This is the left side of the beam that carries a crawler's camera head on a scissor lift. Zero is the rear pivot axis; sideways sizes run from the centre plane. The pivot shaft, tapped M4, ends at 39 mm. A 9.9 mm roller runs at pivot height from 293.1 to 180.2 mm ahead, between 39 and 44. M4 screws join a cross-tie 124 ahead and 6 up, and a rear housing 21 behind, 4 up and 9 down. The head's bracket lies at 44, with M4 screws 319 ahead, 4 up, and 310 ahead, 9 down. A lid rests 19.5 up, with M3 screws at 33 sideways, 12, 110, 208 and 306 ahead. Links with 10 mm end radii swing between 25 and 36. The overhung head gives this side 11 N m in a drop. Wet, gritty; 150 a year.

Roller track, pivot and head mounting have to stay in line over 368 mm, so one piece carries them all, milled from aluminium 6061.

The section is an angle. A 5 mm web stands between 39 and 44 mm, from 16 below the pivot to 19.5 above. A flange 6.5 thick turns inward at the top to 29 mm, giving the lid a seat. Its underside is 13 mm above the pivot, so the links' 10 mm ends pass below with 3 mm to spare.

The roller's slot is 10 mm wide, with 11 mm of web left under it. The section there has about 1100 mm³, so 11 N m gives 10 MPa; the slot costs no strength that matters. Holes are 4.5 mm where a screw passes into a neighbour. The bracket's holes are threaded in the web, and the lid's in the flange, which has a spare one 160 mm ahead. A 6 mm bevel breaks the outer top edge.

The model, in build123d:

```python
"""Left beam."""

import math
from build123d import *

CUT = Mode.SUBTRACT
CLEAR = {2: 2.4, 2.5: 2.9, 3: 3.4, 4: 4.5, 5: 5.5, 8: 9}
PLAY = 0.1  # of the roller in its slot
LINK_L = 296
LIFT_ANGLE, LIFT_LOW, LIFT_HIGH = 20, 8, 52.5
SPAN, SPAN_LOW, SPAN_HIGH = (LINK_L * math.cos(math.radians(a)) for a in (LIFT_ANGLE, LIFT_LOW, LIFT_HIGH))
SLOT_W = 10
BEAM_FRONT, BEAM_REAR, BEAM_HALF, BEAM_INSIDE, BEAM_BOTTOM, BEAM_TOP, BEAM_BEVEL = -326, 42, 44, 39, -16, 19.5, 6
FLANGE_Y = 29
FLANGE_Z = 13
COVER_SCREWS_X, COVER_SCREW_Y = [-306 + 98 * k for k in range(4)], 33
BRIDGE_AT, REAR_HOUSING_SCREWS = (-124, 6), [(21, 4), (21, -9)]
CLAMP_X = -160
BRACKET_SCREWS = [(-319, 4), (-310, -9)]


def plane(axis, at):
    return {"X": Plane.YZ.offset(at), "Y": Plane.XZ.offset(-at), "Z": Plane.XY.offset(at)}[axis]


def spots(side, at, points=((0, 0),)):
    """Places on the face that looks toward side ("+X" to "-Z"), each with its z out of the face."""
    flip = Rot(0, 180 if side in ("-X", "+Y", "-Z") else 0, 0)
    return [plane(side[1], at).location * Pos(u, v) * flip for u, v in points]


def outline(points):
    """A polygon; a third number rounds that corner."""
    with BuildSketch(mode=Mode.PRIVATE) as sketch:
        with BuildLine():
            Polyline(*[p[:2] for p in points], close=True)
        make_face()
        for u, v, radius in (p for p in points if len(p) == 3):
            fillet(sketch.vertices().sort_by_distance((u, v, 0))[0], radius)
    return sketch.sketch


def slot(a, b, width):
    with BuildSketch(mode=Mode.PRIVATE) as sketch:
        SlotCenterPoint(((a[0] + b[0]) / 2, (a[1] + b[1]) / 2), b, width)
    return sketch.sketch


def prism(sketch, axis, start, end, mode=Mode.ADD):
    way = {"X": (1, 0, 0), "Y": (0, 1, 0), "Z": (0, 0, 1)}[axis]
    extrude(plane(axis, min(start, end)) * sketch, abs(end - start), dir=way, mode=mode)


def sink(places, profile):
    """Cuts a round hole at each place; profile: (diameter, depth) from the mouth down."""
    points = [(0, 0, 0), *[(d / 2, 0, -depth) for d, depth in profile if d], (0, 0, -profile[-1][1])]
    with Locations(*places):
        add(Solid.revolve(Face(Wire.make_polygon(points)), 360, Axis.Z), mode=CUT)


def drill(places, d, depth):
    sink(places, [(d, 0), (d, depth)])


def guide_slot(pivot):
    """Its rear end stops the lift at the top."""
    return slot((pivot[0] - SPAN_LOW - 0.5, pivot[1]), (pivot[0] - SPAN_HIGH - PLAY / 2, pivot[1]), SLOT_W)


def make_right_beam():
    with BuildPart() as beam:
        section = [(BEAM_INSIDE, BEAM_BOTTOM), (BEAM_HALF, BEAM_BOTTOM), (BEAM_HALF, BEAM_TOP - BEAM_BEVEL), (BEAM_HALF - BEAM_BEVEL, BEAM_TOP),
                   (FLANGE_Y, BEAM_TOP), (FLANGE_Y, FLANGE_Z), (BEAM_INSIDE, FLANGE_Z)]
        prism(outline(section), "X", BEAM_FRONT, BEAM_REAR)
        prism(guide_slot((0, 0)), "Y", BEAM_INSIDE, BEAM_HALF, CUT)
        drill(spots("+Y", BEAM_HALF, [(0, 0), BRIDGE_AT, *REAR_HOUSING_SCREWS]), CLEAR[4], BEAM_HALF - BEAM_INSIDE)
        drill(spots("+Y", BEAM_HALF, BRACKET_SCREWS), 4, BEAM_HALF - BEAM_INSIDE)
        drill(spots("+Z", BEAM_TOP, [(x, COVER_SCREW_Y) for x in (*COVER_SCREWS_X, CLAMP_X)]), 3, BEAM_TOP - FLANGE_Z)
    return beam.part


right = make_right_beam()
with BuildPart() as beam:
    add(right)
    mirror(about=Plane.XZ, mode=Mode.REPLACE)

result = beam.part
```
